Rear lid of a small weatherproof camera pod on an outdoor robot. Dealers take it off to reach the camera's plugs. Positions are from the pod's tilt axis, seen from behind.

- The pod's end is an arch 97 mm wide, from 45 mm below the axis to 81 mm above. Its top is a half circle, and its lower corners have a radius of 6 mm. The wall is 4 mm.
- Three M3 threads, 8.5 mm deep, lie in ribs at (0, 68) and (±42, -38.5) mm. The ribs are about 9 mm wide.
- A gasket between the two is 1 mm thick as cut and 0.8 mm when squeezed.
- The lid must find its place by itself, and no screw head may catch a cloth or a glove.
- Rain, -10 to 40 °C; 240 a year.

To centre itself the lid needs a raised step that follows the pod's hollow and its three ribs. Bent sheet can't give that, and at 240 a year a die-casting tool doesn't pay, so I mill it from 6061 plate.

The plate is 5 mm thick and has the pod's own outline, with its outer edge rounded by 3 mm. The step stands 1.5 mm high with 0.4 mm of play. It passes the gasket and enters the pod by 0.5 mm while the gasket is still 1 mm thick, which is enough to hold the lid in place while the screws go in. Once they are tight it enters by 0.7 mm.

The M3 heads lie in counterbores 3 mm deep, flush with the surface, on 2 mm of metal. An M3 x 8 screw then has about 5 mm of thread in the rib.

A pocket of 76 x 78 mm inside leaves a skin of 3 mm and takes out about 55 g.

The model, in CadQuery:

```python
"""Pod back."""

import math
import cadquery as cq

CLEAR = {3: 3.4, 4: 4.5, 5: 5.5, 6: 6.6, 8: 9}
COUNTERBORE = {3: 6.5, 4: 7.6, 5: 10, 6: 11, 8: 15}
SPIGOT = 1.5
POD_W, POD_LOW, POD_HIGH, POD_WALL, POD_EDGE_R = 97, -45, 81, 4, 3
POD_BACK_T = 5
POD_SCREWS = [(0, 68), (-42, -38.5), (42, -38.5)]


def pod_arch():
    radius = POD_W / 2
    spring = POD_HIGH - radius
    return (
        cq.Workplane("XY")
        .moveTo(-radius, POD_LOW)
        .lineTo(radius, POD_LOW)
        .lineTo(radius, spring)
        .threePointArc((0, POD_HIGH), (-radius, spring))
        .close()
    )


def pod_room(play=0):
    """The hollow of the pod's section, between the ribs that take the screws."""
    radius = POD_W / 2 - POD_WALL - play
    spring = POD_HIGH - POD_W / 2
    low = POD_LOW + POD_WALL + play
    rib = 4.5 + play
    top = spring + math.sqrt(radius**2 - rib**2)
    top_y = POD_SCREWS[0][1]
    x, y = POD_SCREWS[2]
    return (
        cq.Workplane("XY")
        .moveTo(rib - x, low)
        .lineTo(x - rib, low)
        .lineTo(x - rib, y)
        .radiusArc((x, y + rib), rib)
        .lineTo(radius, y + rib)
        .lineTo(radius, spring)
        .radiusArc((rib, top), -radius)
        .lineTo(rib, top_y)
        .threePointArc((0, top_y - rib), (-rib, top_y))
        .lineTo(-rib, top)
        .radiusArc((-radius, spring), -radius)
        .lineTo(-radius, y + rib)
        .lineTo(-x, y + rib)
        .radiusArc((rib - x, y), rib)
        .close()
        .offset2D(-2)
        .offset2D(2)
    )


recess = (
    cq.Workplane("XY", origin=(0, 10, POD_BACK_T - 3))
    .rect(76, 78)
    .extrude(-POD_BACK_T)
    .edges("|Z")
    .fillet(8)
)

back = (
    pod_arch()
    .extrude(POD_BACK_T)
    .edges("|Z and <Y")
    .fillet(6)
    .faces(">Z")
    .edges()
    .fillet(POD_EDGE_R)
    .union(pod_room(0.4).extrude(-SPIGOT))
    .cut(recess)
    .faces(">Z")
    .workplane(origin=(0, 0, POD_BACK_T))
    .pushPoints(POD_SCREWS)
    .cboreHole(CLEAR[3], COUNTERBORE[3], 3)
)

result = back
```
